A cabinet door consists of a clear pane in a frame of four bars with moulded corners. This bar forms three of the sides. Count x forward from the back face (toward the cabinet) and y inward from the door's outer edge.

- Corners: 28 mm thick, 35 wide, with a 14 mm radius on the front outer edge. Their faces are 329.2 mm apart at x = 0 and open 0.6 degrees each toward the front.
- Corner spigots enter 20 mm and fill x 4 to 16, y 1.65 to 24.55. A 3.5 mm countersunk screw enters each from the back, 155 mm from mid-length, at y 14.
- Pane mid-plane at x 11.5. Its sealed edge enters 6.8 mm, is 5.6 mm over the ribs and needs 0.3 mm squeeze a side.
- A magnetic gasket lies on the back face, centred at y 29. Its barbed foot is 4.6 mm wide on a 2.6 mm neck and 4.2 deep. Opening the door pulls on it with about 12 N per bar.
- 6,000 a year.

The pane and the gasket both need a groove in the same inner corner of the section, one from the side and one from the back. Thin separate walls round each would leave a sliver of hollow between them that a die can't hold well. I leave one solid web there, 4.3 mm thick.

The pane groove is 5 mm wide and 7 deep. The gasket's slot has a 3 mm mouth between 1.5 mm lips and a 5.6 mm chamber, 4.7 mm deep in all, so the barb snaps in and can be pulled out for cleaning.

Everything runs the full length, which suits an extrusion in 6063-T6. Walls are 1.5 mm, except the back one: at 4 mm it takes the countersunk corner screws. A 14 mm nose matches the corners.

Ends are sawn at 0.6 degrees to follow the corners' faces; two holes are drilled, and the bar is anodised.

The part in CadQuery (millimetres):

```python
"""Door rail."""

from math import radians, tan
import cadquery as cq

SIZE = 400
FRAME = 35
OPENING = SIZE - 2 * FRAME
DOOR_T = 28
NOSE_R = 14
WALL, SCREW_WALL, GROOVE_W, GROOVE_DEEP = 1.5, 4, 5, 7
PANE_GROOVE = 11.5
T_WIDE = 5.6
BARB_MOUTH, BARB_DEEP, GASKET_AT = 3, 4.7, 29
CLEAR = 3.8
SUNK = 8.4
CELL = FRAME - GROOVE_DEEP - WALL
DRAFT = 0.6
CORNER_W = FRAME + 0.4  # at the parting; the draft brings it down to FRAME
POST_L = SIZE - 2 * CORNER_W
SPIGOT_SCREW = (10, 14)

# Round-nosed bar with drafted ends
back = POST_L / 2
front = back + DOOR_T * tan(radians(DRAFT))
rail = (
    cq.Workplane("XZ")
    .polyline([(0, -back), (DOOR_T, -front), (DOOR_T, front), (0, back)])
    .close()
    .extrude(-FRAME)
    .edges("|Z and >X and <Y")
    .fillet(NOSE_R)
)

# Hollow, with a thick back wall and one solid web between the two grooves
nose = NOSE_R - WALL
void = (
    cq.Workplane("XY")
    .moveTo(SCREW_WALL, WALL)
    .lineTo(DOOR_T - NOSE_R, WALL)
    .tangentArcPoint((nose, nose))
    .lineTo(DOOR_T - WALL, FRAME - WALL)
    .lineTo(PANE_GROOVE + GROOVE_W / 2 + WALL, FRAME - WALL)
    .lineTo(PANE_GROOVE + GROOVE_W / 2 + WALL, CELL)
    .lineTo(BARB_DEEP + WALL, CELL)
    .lineTo(BARB_DEEP + WALL, GASKET_AT - T_WIDE / 2 - WALL)
    .lineTo(SCREW_WALL, GASKET_AT - T_WIDE / 2 - WALL)
    .close()
    .extrude(SIZE / 2, both=True)
)

# The pane's groove
pane_groove = (
    cq.Workplane("XY")
    .center(PANE_GROOVE, FRAME - GROOVE_DEEP / 2)
    .rect(GROOVE_W, GROOVE_DEEP)
    .extrude(SIZE / 2, both=True)
)

# The gasket's T-shaped groove
barb_slot = (
    cq.Workplane("XY")
    .polyline([
        (0, GASKET_AT - BARB_MOUTH / 2),
        (WALL, GASKET_AT - BARB_MOUTH / 2),
        (WALL, GASKET_AT - T_WIDE / 2),
        (BARB_DEEP, GASKET_AT - T_WIDE / 2),
        (BARB_DEEP, GASKET_AT + T_WIDE / 2),
        (WALL, GASKET_AT + T_WIDE / 2),
        (WALL, GASKET_AT + BARB_MOUTH / 2),
        (0, GASKET_AT + BARB_MOUTH / 2),
    ])
    .close()
    .extrude(SIZE / 2, both=True)
)

rail = rail.cut(void).cut(pane_groove).cut(barb_slot)

# Countersunk spigot screw holes through the back wall
screw_plane = cq.Plane(origin=(0, SPIGOT_SCREW[1], 0), xDir=(0, 0, 1), normal=(-1, 0, 0))
result = (
    rail.copyWorkplane(cq.Workplane(screw_plane))
    .pushPoints([(s * (OPENING / 2 - SPIGOT_SCREW[0]), 0) for s in (-1, 1)])
    .cskHole(CLEAR, SUNK, 90, depth=6)
)
```
